Two windings of a small mains transformer, 4,900 turns of 0.045 mm wire at 220 V and 345 turns of 0.16 mm wire at 15.5 V, are wound on this part, which must keep them apart in a 2,000 V test. It fits over a core tongue of 10 x 16 mm, between yokes 15 mm apart and outer legs 20 mm apart; from the tongue's centre, four 1.1 mm pins stand 5 mm to each side and 10 mm to front and rear, their collars seated 11.25 mm towards a circuit board whose face is at 14 mm, and a cup's floor lies 12.9 mm the other way. The wire ends are soldered to the pins, epoxy is poured round everything under vacuum, V-0 is required, and 50,000 a year are needed.

Insulation between mains and low voltage decides the shape. Each winding has its own chamber, 6.9 and 5.1 mm wide, with a barrier between them that draft thins from 1.0 to 0.8 mm.

- **Chamber size:** the primary's copper takes 4,900 × π/4 × 0.045² = 7.8 mm². A build of 2.55 mm gives 17.6 mm², which leaves room for enamel and uneven layers.
- **Cheeks and barrier:** they stand 1.3 mm above the windings, so epoxy closes over the copper and the path across the barrier is about 3.4 mm.
- **Rails:** each winding has its own rail of pins between a yoke and the circuit board, so mains and low-voltage pins have 18.3 mm between their collars.
- **Slots:** each wire end leaves through its own slot, so a winding's start and finish don't touch.

Glass-filled PBT stands the soldering. The mould's two halves part along the bobbin's middle, and two slides meet in the bore. The bore is 10.3 x 16.3 mm there and widens towards both ends to release them.

The part in build123d (millimetres):

```python
"""Bobbin. Mains at the rear and low voltage at the front: each has its own chamber, slots and rail of pins."""

from build123d import *

DRAFT = 0.5
SUB = Mode.SUBTRACT
CORE = 30
STACK = 16
TONGUE = CORE / 3
BOBBIN_END, BOBBIN_PLAY, BOBBIN_WALL, CHEEK, BARRIER = 7.4, 0.15, 0.9, 0.9, 1
TUBE_W, TUBE_H = TONGUE + 2 * (BOBBIN_PLAY + BOBBIN_WALL), STACK + 2 * (BOBBIN_PLAY + BOBBIN_WALL)
BUILD, MARGIN = 2.55, 1.3  # cheeks and barrier stand this far above the windings, and resin fills the rest
CHEEK_W, CHEEK_TOP = TUBE_W + 2 * (BUILD + MARGIN), TUBE_H / 2 + BUILD + MARGIN
PRIMARY_W = 6.9
SECONDARY_W = 2 * (BOBBIN_END - CHEEK) - BARRIER - PRIMARY_W
RAIL_W, RAIL_H, RAIL_END, RAIL_UNDER = 15, 3, 12.3, -11.25
SLOT_X = 2.5
SLOT_W = 1
SLOT_END = 9
TAG_BORE = 1.09
TAG_SEAT = 2
TAG_X = 5
TAG_Y = 10
TAG_PLACES = [(x, y) for y in (TAG_Y, -TAG_Y) for x in (-TAG_X, TAG_X)]  # primary, then secondary


def at(z):
    return Plane.XY.offset(z)


def walls(part, axis=Axis.Z):
    """The faces that lie along the mould's pull."""
    return part.faces().filter_by(lambda face: abs(face.normal_at().dot(axis.direction)) < 1e-6)


def bobbin_bore():
    with BuildPart() as bore:
        with BuildSketch(Plane.XZ):
            Rectangle(TONGUE + 2 * BOBBIN_PLAY, STACK + 2 * BOBBIN_PLAY)
        extrude(amount=BOBBIN_END, taper=-DRAFT)
        mirror(about=Plane.XZ)
    return bore.part


with BuildPart() as rails:
    with BuildSketch(Plane.YZ):
        top = RAIL_UNDER + RAIL_H
        Polygon((BOBBIN_END, RAIL_UNDER), (RAIL_END, RAIL_UNDER), (RAIL_END, top - 0.05), (BOBBIN_END, top), align=None)
    extrude(amount=RAIL_W / 2, both=True)
    mirror(about=Plane.XZ)
with BuildPart() as bobbin:
    with BuildSketch():
        with GridLocations(0, 2 * BOBBIN_END - CHEEK, 1, 2):
            Rectangle(CHEEK_W, CHEEK)
        with Locations((0, (SECONDARY_W - PRIMARY_W) / 2)):
            Rectangle(CHEEK_W, BARRIER)
    extrude(amount=CHEEK_TOP)
    with BuildSketch():
        Rectangle(TUBE_W, 2 * BOBBIN_END - CHEEK)
    extrude(amount=TUBE_H / 2)
    draft(walls(bobbin).filter_by(lambda face: abs(face.center().Y) < BOBBIN_END - 0.1), Plane.XY, DRAFT)
    mirror(about=Plane.XY)
    add(rails.part)
    add(bobbin_bore(), mode=SUB)
    with BuildSketch(at(-TUBE_H / 2)), GridLocations(2 * SLOT_X, SLOT_END + BOBBIN_END - CHEEK, 2, 2):
        Rectangle(SLOT_W, SLOT_END - BOBBIN_END + CHEEK)
    extrude(amount=-BUILD - MARGIN, taper=-DRAFT, mode=SUB)
    with BuildSketch(at(RAIL_UNDER)), Locations(*TAG_PLACES):
        Circle(TAG_BORE / 2)
    extrude(amount=TAG_SEAT, mode=SUB)

result = bobbin.part
```
